We need the upper cover for the base of a tabletop force-feedback arm, 40 a year. Datum: the table is z = 0, the vertical turning axis is x = y = 0, and x runs rearward.

It meets the lower shell at z = 61. That outline is a 160 mm radius front, flanks converging at 26° to the x axis, and a flat tail at x = 209. Four M4 screws come up through the base plate, whose top is at z = 46, at (-132, ±62) and (118, ±107).

Inside, a turning plate sweeps a 150 mm radius up to z = 94, as far as 108° either side of straight back; round the front beyond that it sweeps only 130 mm. A fixed motor, 40 mm across, stands at x = 155, y = 0 and reaches z = 196. A round turret of 127 mm radius rises through the cover and turns ±45° without touching. The cover sees only knocks and leaning hands, indoors, and it is in full view.

Forty covers a year don't pay for a mould, so this one is laser-sintered in PA12, standing on end, and lacquered. Sintering also lets the deck and the tall motor housing be one piece with a 3 mm wall.

The deck tops out at z = 111, so its underside at 108 clears the turning plate by 14 mm. The rear housing tapers to z = 230 and leaves 31 mm over the motor. A cut of 128.5 mm radius through deck and housing leaves 1.5 mm round the turret.

The outline stands at least 0.5 mm inside the lower shell's, so a small mismatch at the seam reads as a step rather than an overhang. Four 10 mm posts run down to the base plate and take melted-in M4 inserts. A 4 mm web ties each post to the wall, since the posts are long and the screws pull on their ends.

CAD program (CadQuery, mm):

```python
"""Upper shell."""

import math
import cadquery as cq

SEAM_Z = 61
BASE_R, FLANK, TAIL_X, TAIL_R = 160, 26, 209, 8  # round front, straight flanks at this angle, square tail
DECK_Z = 111
DECK_R = 18
SHELL = 3
TOWER_Z, TOWER_R, TOWER_X, TOWER_TOP_X = 230, 14, 80, 203
TOWER_LOW, TOWER_HIGH = (83, 64), (68, 52)  # half widths, front and back
TOWER_BLEND = 4
PLATE_Z, PLATE_T = 34, 12
PLATE_TOP = PLATE_Z + PLATE_T
SHELL_POSTS = [(x, s * y) for x, y in ((-132, 62), (118, 107)) for s in (1, -1)]
DOME_R = 127
DOME_GAP = 1.5


def polar(r, angle):
    return r * math.cos(math.radians(angle)), r * math.sin(math.radians(angle))


def at_z(z):
    return cq.Workplane("XY", origin=(0, 0, z))


def base_plan(z, inset, tail_inset):
    r, tail = BASE_R - inset, TAIL_X - tail_inset
    x, y = polar(r, 90 - FLANK)
    corner = y - (tail - x) * math.tan(math.radians(FLANK))
    return (
        at_z(z)
        .moveTo(x, y)
        .threePointArc((-r, 0), (x, -y))
        .lineTo(tail, -corner)
        .lineTo(tail, corner)
        .close()
    )


def hood_body(wall):
    """The deck and the rear housing as one body."""
    inset, low = 0.5 + wall, SEAM_Z - wall
    deck = base_plan(low, inset, inset + 1.5).extrude(DECK_Z - SEAM_Z)
    deck = deck.edges(">Z").filter(lambda e: e.Center().x < TOWER_TOP_X - 10).fillet(DECK_R - wall)
    deck = deck.faces(">X").edges().filter(lambda e: abs(e.Center().y) > 20).fillet(TAIL_R - 2 - wall)

    sections = []
    for z, back, (front_y, back_y) in (
        (low, TAIL_X - 0.5, TOWER_LOW),
        (TOWER_Z - wall, TOWER_TOP_X, TOWER_HIGH),
    ):
        points = [
            (TOWER_X, wall - front_y, z),
            (back - wall, wall - back_y, z),
            (back - wall, back_y - wall, z),
            (TOWER_X, front_y - wall, z),
        ]
        sections.append(cq.Wire.makePolygon([cq.Vector(*p) for p in points], close=True))
    tower = cq.Workplane(obj=cq.Solid.makeLoft(sections))
    tower = tower.edges(">Z").filter(lambda e: abs(e.Center().y) > 20).fillet(TOWER_R - wall)
    tower = tower.faces(">X").edges().filter(lambda e: e.Center().z > SEAM_Z + 10).fillet(5 - wall)

    body = tower.union(deck)
    if not wall:
        body = (
            body.edges()
            .filter(
                lambda e: abs(e.Center().z - DECK_Z) < 0.01
                and TOWER_X + 20 < e.Center().x < TOWER_TOP_X - 20
                and abs(e.Center().y) < TOWER_LOW[0]
            )
            .fillet(TOWER_BLEND)
        )
    return body


shell = hood_body(0).cut(hood_body(SHELL))

posts = at_z(SEAM_Z).pushPoints(SHELL_POSTS).circle(5).extrude(DECK_Z - SEAM_Z)
posts = posts.intersect(hood_body(SHELL / 2))
posts = posts.union(at_z(PLATE_TOP).pushPoints(SHELL_POSTS).circle(5).extrude(SEAM_Z - PLATE_TOP))
for x, y in SHELL_POSTS:  # a web from each post to the wall
    angle = math.degrees(math.atan2(y, x)) if x < 0 else math.copysign(90 - FLANK, y)
    web = (
        cq.Workplane("XY")
        .box(12 if x < 0 else 9.5, 4, DECK_Z - DECK_R - SEAM_Z + 4, centered=(False, True, False))
        .rotate((0, 0, 0), (0, 0, 1), angle)
        .translate((x, y, SEAM_Z + 1))
    )
    posts = posts.union(web)
shell = shell.union(posts)

for d, depth in ((5, 8), (4.4, 12)):
    shell = shell.cut(at_z(PLATE_TOP).pushPoints(SHELL_POSTS).circle(d / 2).extrude(depth))
shell = shell.cut(at_z(DECK_Z - 2 * SHELL).circle(DOME_R + DOME_GAP).extrude(TOWER_Z))

result = shell
```
